Behind each open-spoked wheel of an indoor robot, a visible lining must close the wheel arch and keep thrown dirt out of the base. 1,000 are needed a year, for both sides.

Distances are from the axle's centre and from the chassis wall's outer face. The tyre has a radius of 87.5 mm, and its inner face is 5.5 mm off the wall. A motor pilot 36 mm across stands 2.5 mm proud in the middle. Four screw heads, 7.6 mm across and 2.2 high, sit 24 mm to each side and 36 mm above and below. M3 threads are in the wall 54 mm to each side, 20 mm up. The base's outer skin has an arch of 91 mm radius round the tyre, and its inner face lies from 27 mm off the wall, ahead of the wheel, to 36 mm, behind it. The part may reach 25 mm outward, and must end above the wall's lower edge, 55.5 mm below the centre.

A shallow dish does most of the job: a disc against the wall and a rim round the tyre. ABS, injection-moulded 2 mm thick, gives a clean visible face. The hole pattern is symmetrical, so one mould serves both sides.

The disc leaves 3.5 mm to the tyre's inner face. The rim starts at a radius of 90.3 mm, 2.8 mm from the tread, and opens by 1.5° so that the part leaves a simple two-plate mould. It is 21.5 mm deep and so covers 16 mm of the tyre's width.

The dish alone doesn't keep all thrown dirt out: its rim ends 5 to 15 mm short of the base's skin, and the tread faces that open slot. A rim of the full 25 mm would still leave up to 11 mm, so the skin must close the rest: its designer is asked for a strip of soft closed-cell foam, 10 mm wide and 20 mm deep, stuck to its inner face round the arch. The strip's inner edge lies at a radius of 92 mm, so that the rim's outside, at 92.3 to 92.9 mm, presses into it. Above and ahead of the wheel, the underside of the skin's sloping top comes down to a radius of about 95 mm, so there the strip must be trimmed to fit under it, to about 3 mm wide at the skin. It reaches back to 7 mm off the wall ahead of the wheel and 16 mm behind it, and the rim ends at 21.5 mm. So it laps the rim by at least 5 mm, and the dish stays within its 25 mm. Without the strip the slot stays open.

A 40 mm hole clears the motor pilot, and four 9.5 mm holes clear the screw heads, which lets the disc lie flat. The lower end is cut off straight about 54 mm below the centre, just above the wall's edge. An upright groove, 1.2 mm wide and 0.6 deep, crosses the face.

The model, in OpenSCAD:

```openscad
// Wheel well.

$fn = 96;

SHUT_OFF = 3;
AXLE_Z = 87.5;
ARCH_R = 91;
FLOOR_Z = 32;
MOTOR_SCREWS = [for (x = [-24, 24], y = [-36, 36]) [x, y]];
WELL_SCREWS = [[-54, 20], [54, 20]];
WELL_T = 2;
WELL_DEPTH = 21.5;

inner = ARCH_R - 0.7;
flare = WELL_DEPTH * tan(1.5);
eps = 0.01;

module holes(points, d, depth) {
    for (p = points)
        translate([p[0], p[1], -eps])
            cylinder(d = d, h = depth + 2 * eps);
}

// A solid of revolution about Z from [radius, z] corners.
module turned(profile) {
    rotate_extrude($fn = 360)
        polygon(profile);
}

// Everything beyond the sloping end of the well.
module well_end() {
    size = 2 * ARCH_R + 40;
    translate([0, FLOOR_Z + 1 - AXLE_Z, 0])
        rotate([-SHUT_OFF, 0, 0])
            translate([-size / 2, -size, -size / 2])
                cube(size);
}

module well() {
    difference() {
        turned([
            [20, 0],
            [inner + WELL_T, 0],
            [inner + WELL_T + flare, WELL_DEPTH],
            [inner + flare, WELL_DEPTH],
            [inner, WELL_T],
            [20, WELL_T]
        ]);
        well_end();
        holes(MOTOR_SCREWS, 9.5, WELL_T);
        holes(WELL_SCREWS, 3.6, WELL_T);
        // the upright seam behind the spokes
        translate([33, 14, WELL_T - 0.6])
            linear_extrude(0.6 + eps)
                square([1.2, 130], center = true);
    }
}

well();
```
